A palm-sized quadcopter of 18 g needs a bumper outside each propeller: four a craft, 800,000 a year. Distances are outward from the propeller's axis, heights from the body's joint.

- The propeller is 35.4 mm across, with its blade tips between +7.5 and +8.7.
- A flat wall that faces anywhere within 45° of outward must touch the bumper before the blades.
- One bumper may take the whole craft at 1.5 m/s, 0.02 J.
- The body offers a socket, 2.66 mm outward by 3.52 mm across, from 4.3 mm out. It runs from −2.2 down to −8.2, is open below, narrows by half a degree a side, and has outer corners of 0.9 mm radius.
- Above the socket a saddle of the same width, open outward, rises to 0. Its cheeks flare from 6.1 mm out, to 4.9 mm apart at 6.7 mm, where they end.
- It must not rattle, and a user must be able to change it without tools.
- Nothing may reach beyond 30 mm from the axis.

It must bend in a crash and again at every change, so I mould it in PA6.

The bumper is a rail of about 70°, 2.6 mm wide and 1.5 mm high, whose outer edge is 25.7 mm from the axis. That is 8.0 mm beyond the blades. At 45° to the side the rail's tips still lead them by 6.7 mm. Its top is at +7.8, 0.3 mm above the underside of the blade tips. Two struts carry it, curving up from the neck and thinning from 2.2 to 1.2 mm, so they flex more than struts 2.2 mm thick throughout.

The tongue is forked. Barbs on its two tines catch under the socket and release when pinched from below. Each tine bends about 0.4 mm over 5 mm, near 3% strain, which nylon takes repeatedly.

The tongue has 0.06 mm of play, so that it goes in. Four short V ribs at its root stand 0.04 mm prouder than that and are crushed in the socket, which stops the rattle and leaves the tines free.

The model, in CadQuery:

```python
"""Guard."""

import math
import cadquery as cq

SEAM = 13.0                     # the body's joint, from which the brief counts heights; z = 0 is at the craft's feet
DRAFT = 1.0
SLACK = 0.15                    # at catches and barbs, so that they latch at any tolerance
RIB_W, RIB_H, RIB_FLANK, RIB_LEAD = 0.04, 0.4, 60, 1.2  # a crush rib is a narrow V, whose crest yields before the wall behind it
NECK_W, NECK_X, NECK_END = 3.4, 4.3, 6.2
GUARD_T, STRUT_TIP_T = 2.2, 1.2  # the struts thin toward the rail
TONGUE_T, TONGUE_L, TONGUE_R, TINE, FORK_L = 2.6, 6.0, 0.85, 1.2, 5.0
BARB, BARB_X, BARB_W, BARB_L = 0.45, 4.45, 1.2, 1.3  # under the neck only, where the mould reaches down to it
SOCKET_PLAY, CRUSH, CRUSH_L = 0.06, 0.04, 1.5  # four short ribs at the tongue's root span the play and are crushed in the socket
SHOULDER, CROTCH = (7.4, 3.05), 7.6
STRUT_OUTER, STRUT_INNER = 21, 24       # angles of a strut's two edges to the x axis
RAIL_R, RAIL_W, RAIL_TIP, RAIL_TIP_W = 24.4, 2.6, (19.9, 13.2), 2.1
RAIL_Z, RAIL_H, STRUT_KNEE = SEAM + 6.3, 1.5, 8.2


def crush_rib(length):
    """Stands on z = 0 without draft, with its crest on the z axis and its root toward +x; above length it ramps away as a lead-in."""
    crest = RIB_W / 2
    root = crest + RIB_H / math.tan(math.radians(RIB_FLANK))
    side = (
        cq.Workplane("XZ")
        .polyline([(0, 0), (RIB_H, 0), (RIB_H, length + RIB_LEAD), (0, length)]).close()
        .extrude(1, both=True)
    )
    return (
        cq.Workplane("XY")
        .polyline([(0, -crest), (RIB_H, -root), (RIB_H, root), (0, crest)]).close()
        .extrude(length + RIB_LEAD)
        .intersect(side)
    )


def strut_line(face):
    """The struts' top (face 1), middle (0) or underside (-1) in the upright plane through the x axis, as (radius, height): level at the root, then curving up to the rail."""
    z = SEAM + (face - 1) * GUARD_T / 2
    end_x = RAIL_R - RAIL_W / 2 - face * STRUT_TIP_T / 2 * math.sin(math.radians(53))
    end_z = RAIL_Z + 0.1 + face * STRUT_TIP_T / 2 * math.cos(math.radians(53))
    radius = ((end_x - STRUT_KNEE) ** 2 + (end_z - z) ** 2) / (2 * (end_z - z))
    return [(STRUT_KNEE + radius * math.sin(a), z + radius * (1 - math.cos(a))) for a in map(math.radians, (0, 30, 65))]


def make_guard():
    """Drawn about the rotor's axis, with x pointing outward."""
    reach = RAIL_R + 2
    edge = [(NECK_X, NECK_W / 2), (NECK_END, NECK_W / 2), SHOULDER, (reach, SHOULDER[1] + (reach - SHOULDER[0]) * math.tan(math.radians(STRUT_OUTER))),
            (reach, (reach - CROTCH) * math.tan(math.radians(STRUT_INNER)))]
    under = SEAM - GUARD_T

    # Two struts, cut from a dish
    top, bottom = strut_line(1), strut_line(-1)
    dish = (
        cq.Workplane("XZ")
        .moveTo(*top[0])
        .threePointArc(top[1], top[2])
        .lineTo(*bottom[2])
        .threePointArc(bottom[1], bottom[0])
        .lineTo(0, under)
        .lineTo(0, SEAM)
        .close()
        .revolve(360, (0, 0, 0), (0, 1, 0))
    )
    vee = (
        cq.Workplane("XY")
        .polyline([(x, -y) for x, y in edge] + [(CROTCH, 0)] + edge[::-1]).close()
        .extrude(RAIL_Z + RAIL_H - 0.52)
    )
    for x, radius in ((CROTCH, 0.65), (SHOULDER[0], 2.5), (NECK_END, 0.5)):
        vee = vee.edges("|Z").filter(lambda e: abs(e.Center().x - x) < 0.01).fillet(radius)
    part = dish.intersect(vee)

    tops = part.faces().filter(lambda f: f.normalAt().z > 0.3 and f.Area() > 10).edges().vals()
    flanks = part.faces().filter(
        lambda f: abs(f.normalAt().z) < 0.01 and NECK_X + 0.1 < f.Center().x < RAIL_TIP[0]
    ).edges().vals()
    part = part.newObject([e for e in tops if any(e.isSame(f) for f in flanks)]).fillet(0.35)
    return part.union(guard_rail()).union(guard_tongue())


def guard_tongue():
    """A forked tongue. Its ribs take up the play; its barbs catch under the socket and let go when pinched from below."""
    under, half = SEAM - GUARD_T, NECK_W / 2
    ledge = under - TONGUE_L - SLACK
    tip, waist = ledge - BARB_L, half - TINE
    proud = SOCKET_PLAY + CRUSH

    # Flat on the side toward the rotor's axis, round at the outer corners, drafted downward
    plan = (
        cq.Sketch()
        .push([(NECK_X + TONGUE_T / 2, 0)])
        .rect(TONGUE_T, NECK_W)
        .reset()
        .vertices(">X")
        .fillet(TONGUE_R)
    )
    part = (
        cq.Workplane("XY", origin=(0, 0, under))
        .placeSketch(plan)
        .extrude(tip - under, taper=DRAFT / 2)
        .faces("<Z").edges().chamfer(0.3)
    )

    barb = (
        cq.Workplane("YZ", origin=(BARB_X, 0, 0))
        .polyline([(half - 0.35, tip), (half + BARB - 0.05, ledge - 0.2), (half + BARB - 0.05, ledge), (half - 0.35, ledge)]).close()
        .extrude(BARB_W)
    )
    part = part.union(barb).union(barb.mirror("XZ"))

    outer_rib = crush_rib(CRUSH_L).rotate((0, 0, 0), (0, 1, 0), 180)
    side_rib = crush_rib(CRUSH_L + GUARD_T / 2).rotate((0, 0, 0), (0, 1, 0), 180)
    for side in (-1, 1):
        part = part.union(outer_rib.translate((NECK_X + TONGUE_T + proud, side * (half - TONGUE_R), under)))
        part = part.union(
            side_rib.rotate((0, 0, 0), (0, 0, 1), side * 90)
            .translate((NECK_END - 0.2, side * (half + proud), under + GUARD_T / 2))
        )

    fork = (
        cq.Workplane("YZ", origin=(NECK_X - 1, 0, 0))
        .polyline([(-waist - 0.15, tip), (waist + 0.15, tip), (waist, ledge + FORK_L), (-waist, ledge + FORK_L)]).close()
        .extrude(TONGUE_T + 2)
        .faces(">Z").edges("|X").fillet(waist - 0.1)
    )
    return part.cut(fork)


def guard_rail():
    """The arc at the height of the blades, tapering to round tips."""
    x, y = RAIL_TIP
    out_x = RAIL_TIP_W / 2 * math.cos(math.radians(38))
    out_y = RAIL_TIP_W / 2 * math.sin(math.radians(38))
    outer, ahead, inner = (x + out_x, y + out_y), (x - out_y, y + out_x), (x - out_x, y - out_y)

    def flip(p):
        return (p[0], -p[1])

    return (
        cq.Workplane("XY", origin=(0, 0, RAIL_Z))
        .moveTo(*outer)
        .threePointArc((RAIL_R + RAIL_W / 2, 0), flip(outer))
        .threePointArc(flip(ahead), flip(inner))
        .threePointArc((RAIL_R - RAIL_W / 2, 0), inner)
        .threePointArc(ahead, outer)
        .close()
        .extrude(RAIL_H)
        .faces("|Z").edges().fillet(0.5)
    )


result = make_guard()
```
